Four thin leads come out of the middle of a robot forearm's root disc, turn sideways and enter the forearm's beam. They need a cover against welding spatter. Datum: the disc's centre, on its face; y points away from the beam, z across, h out from the face.

- The disc is flat to a radius of 64 mm, but for a recess in its middle, Ø67 and 1.5 mm deep.
- Over the disc, the forearm's motor box bounds the room at z = 36, and a rib at about z = −36.
- Twelve M4 screw heads on a 57 mm circle stand in the recess, up to h = 3.3, and must be covered too.
- The leads are Ø4. They rise to h = 17.3 and leave toward −y in a bundle within 14 mm of width.
- Beam wall at y = −50, with an opening 24 mm wide from h = 4 to 20.
- M4 threads in the disc at y = 35, z = ±28.
- The cover must come off without disturbing the leads.
- Flame-retardant; 1,500 a year.

A small box open at the bottom, with a notch for the leads, suits injection moulding at this volume. PC-ABS V0 meets the flame requirement.

The box is 91 × 71.6 mm and 22 mm high. With 2.5 mm walls it has 19.5 mm inside, 2.2 mm over the leads. It ends at y = −48, just short of the beam. An arch there, 24 mm wide and 18 mm high, lets the leads through. The arch is open at the foot, so the cover lifts off over them. Its sides lean 5°, so that the mould's halves shut against each other without rubbing.

The two screws sit in wells of Ø9, down on a 2.5 mm floor, so short M4 screws do. The Ø6.4 holes take flanged steel bushes, which carry the preload in place of the plastic. Each post runs into the corner beside it, which braces it. The walls have 2° of draft, and the outer edge is rounded 6 mm.

CAD program (FreeCAD, mm):

```python
"""Root cover. The origin is the brief's datum; x, y and z here are the brief's y, z and h."""

import math

import FreeCAD as App
import Part
from FreeCAD import Vector

DRAFT = 2
COVER_WALL, COVER_WELL = 2.5, 9
SHUT_OFF = 5  # the lean of a cable mouth, where the mould's halves shut
BUSH_D = 6
BUSH_PLAY = 0.4

X0, X1, Y0, Y1, RADIUS = -48, 43, -35.8, 35.8, 9
HEIGHT, EDGE = 22, 6
SCREWS = ((35, 28), (35, -28))
MOUTH_X, MOUTH_WIDE, MOUTH_HIGH = -48, 24, 18


def outline(inset, z):
    """The cover's rounded outline at height z, drawn in by inset."""
    x0, x1, y0, y1 = X0 + inset, X1 - inset, Y0 + inset, Y1 - inset
    r = RADIUS - inset
    m = r * (1 - math.sqrt(0.5))
    turns = [
        (Vector(x0, y0 + r, z), Vector(x0 + m, y0 + m, z), Vector(x0 + r, y0, z)),
        (Vector(x1 - r, y0, z), Vector(x1 - m, y0 + m, z), Vector(x1, y0 + r, z)),
        (Vector(x1, y1 - r, z), Vector(x1 - m, y1 - m, z), Vector(x1 - r, y1, z)),
        (Vector(x0 + r, y1, z), Vector(x0 + m, y1 - m, z), Vector(x0, y1 - r, z)),
    ]
    edges = []
    for (start, middle, end), following in zip(turns, turns[1:] + turns[:1]):
        edges.append(Part.Arc(start, middle, end).toShape())
        edges.append(Part.LineSegment(end, following[0]).toShape())
    return Part.Wire(edges)


def slab(height, edge, inset=0):
    """A drafted body on the outline, with its far edge rounded."""
    lean = height * math.tan(math.radians(DRAFT))
    body = Part.makeLoft([outline(inset, 0), outline(inset + lean, height)], True, True)
    rim = [e for e in body.Edges if abs(e.CenterOfMass.z - height) < 1e-4]
    return body.makeFillet(edge, rim)


def cover_wells():
    """Wells for the screw heads, and the holes under them."""
    wells = []
    for x, y in SCREWS:
        wells.append(Part.makeCone(COVER_WELL / 2, (COVER_WELL + HEIGHT / 25) / 2, HEIGHT, Vector(x, y, COVER_WALL)))
        wells.append(Part.makeCylinder((BUSH_D + BUSH_PLAY) / 2, COVER_WALL + 1, Vector(x, y, 0)))
    return wells


def cover_mouth():
    """The arch for the cables, carried on past the wall; its flanks lean."""
    lean = MOUTH_HIGH * math.tan(math.radians(SHUT_OFF))
    x, half = MOUTH_X - COVER_WALL, MOUTH_WIDE / 2
    arch = Part.makePolygon([
        Vector(x, -half, 0),
        Vector(x, half, 0),
        Vector(x, half - lean, MOUTH_HIGH),
        Vector(x, lean - half, MOUTH_HIGH),
        Vector(x, -half, 0),
    ])
    mouth = Part.Face(arch).extrude(Vector(COVER_WALL + EDGE, 0, 0))
    shoulders = [e for e in mouth.Edges
                 if abs(e.CenterOfMass.z - MOUTH_HIGH) < 1e-4 and abs(e.CenterOfMass.y) > 1]
    return mouth.makeFillet(6, shoulders)


def cover_room():
    room = slab(HEIGHT - COVER_WALL, EDGE - COVER_WALL, COVER_WALL)
    post = COVER_WELL / 2 + COVER_WALL - 0.5
    # the posts themselves reach the wall
    posts = [Part.makeCone(post, post + HEIGHT / 50, HEIGHT, Vector(x, y, 0)) for x, y in SCREWS]
    return room.cut(posts)


shell = slab(HEIGHT, EDGE)
shell = shell.cut(cover_room())
shell = shell.cut(cover_mouth())
shell = shell.cut(cover_wells())

result = shell.removeSplitter()
Part.show(result)
```
